A processor in a rack server gives off 205 W. A copper base spreads the heat, and four heat pipes carry part of it upwards. Design the fins that pass it to the air.

- Base: 78 mm across the air, 113 mm along it, flat on top.
- Pipes: 6 mm, running across the air, 10 and 30 mm each side of the middle. Each passes twice: half sunk in the base's top face, and again with its axis 53.5 mm higher.
- The pipes' bends leave 62 mm across the air for the fins; 92 mm is free along it, between the heat sink's screws.
- A light plastic air duct, 0.3 kg, rests on top, 57 mm above the base.
- Fan-driven air, up to 35 °C at the server's inlet, is already warmed by drives.
- Joints to base and pipes must conduct well for years.
- 8,000 a year.

Surface is what counts, so the fins are thin and many: 39 of 0.3 mm aluminium 1050, at 1.6 mm pitch. They fill 61.1 mm of the 62 mm and leave 1.3 mm gaps for the air. Each is 90 mm long and 57 mm high, which gives about 0.38 m² in all. An extrusion could not have such thin, deep gaps.

They are zipper fins. Strips along the top and bottom edges are folded over to the next fin, which sets the pitch, gives the solder a flat foot on the base and carries the duct. The folds stop 1 mm short of each pipe.

Half-round notches in the lower edge fit over the pipes in the base. Round seats 53.5 mm up, open to the top edge, take the upper runs, so the upper half of the fins gets heat directly. Notches and seats are 6.2 mm in diameter, for 0.1 mm of solder all round: at 6 mm, like the pipes, they would leave no room for it or for the pipes' tolerance. The pipes slide in from the side, between notches and base, so the base's grooves must be 6.2 mm too; that is asked of the base's designer. The stack is nickel plated, because solder does not wet bare aluminium. The processor's temperature is still to be tested.

The part in FreeCAD (millimetres):

```python
"""Fin stack. Zipper fins, stacked along z; x lies along the air."""

import FreeCAD as App
import Part
from FreeCAD import Vector

FIN_T, FIN_PITCH, FIN_COUNT, FIN_L, FIN_H = 0.3, 1.6, 39, 90, 57
HEAT_PIPE_D = 6
SEAT_D = HEAT_PIPE_D + 0.2  # 0.1 mm of solder all round the pipe
HEAT_PIPES_Y = (-30, -10, 10, 30)
HEAT_PIPE_RISE = 53.5

FIN_LANDS = [(a + HEAT_PIPE_D / 2 + 1, b - HEAT_PIPE_D / 2 - 1) for a, b in zip((-FIN_L / 2 - 3, *HEAT_PIPES_Y), (*HEAT_PIPES_Y, FIN_L / 2 + 3))]
STACK_W = (FIN_COUNT - 1) * FIN_PITCH + FIN_T

seats = []
for x in HEAT_PIPES_Y:
    seats.append(Part.makeCylinder(SEAT_D / 2, FIN_T, Vector(x, 0, 0)))
    left = Vector(x - SEAT_D / 2, HEAT_PIPE_RISE, 0)
    right = Vector(x + SEAT_D / 2, HEAT_PIPE_RISE, 0)
    arc = Part.Arc(left, Vector(x, HEAT_PIPE_RISE - SEAT_D / 2, 0), right)
    sides = Part.makePolygon([right, Vector(right.x, FIN_H + 1, 0), Vector(left.x, FIN_H + 1, 0), left])
    slot = Part.Face(Part.Wire([arc.toShape()] + sides.Edges))
    seats.append(slot.extrude(Vector(0, 0, FIN_T)))

fin = Part.makeBox(FIN_L, FIN_H, FIN_T, Vector(-FIN_L / 2, 0, 0)).cut(seats)
fins = [fin.translated(Vector(0, 0, i * FIN_PITCH)) for i in range(FIN_COUNT)]

lands = []
for a, b in FIN_LANDS:
    for y in (0, FIN_H - FIN_T):
        lands.append(Part.makeBox(b - a, FIN_T, STACK_W, Vector(a, y, 0)))

result = lands[0].multiFuse(lands[1:] + fins).removeSplitter()
Part.show(result)
```
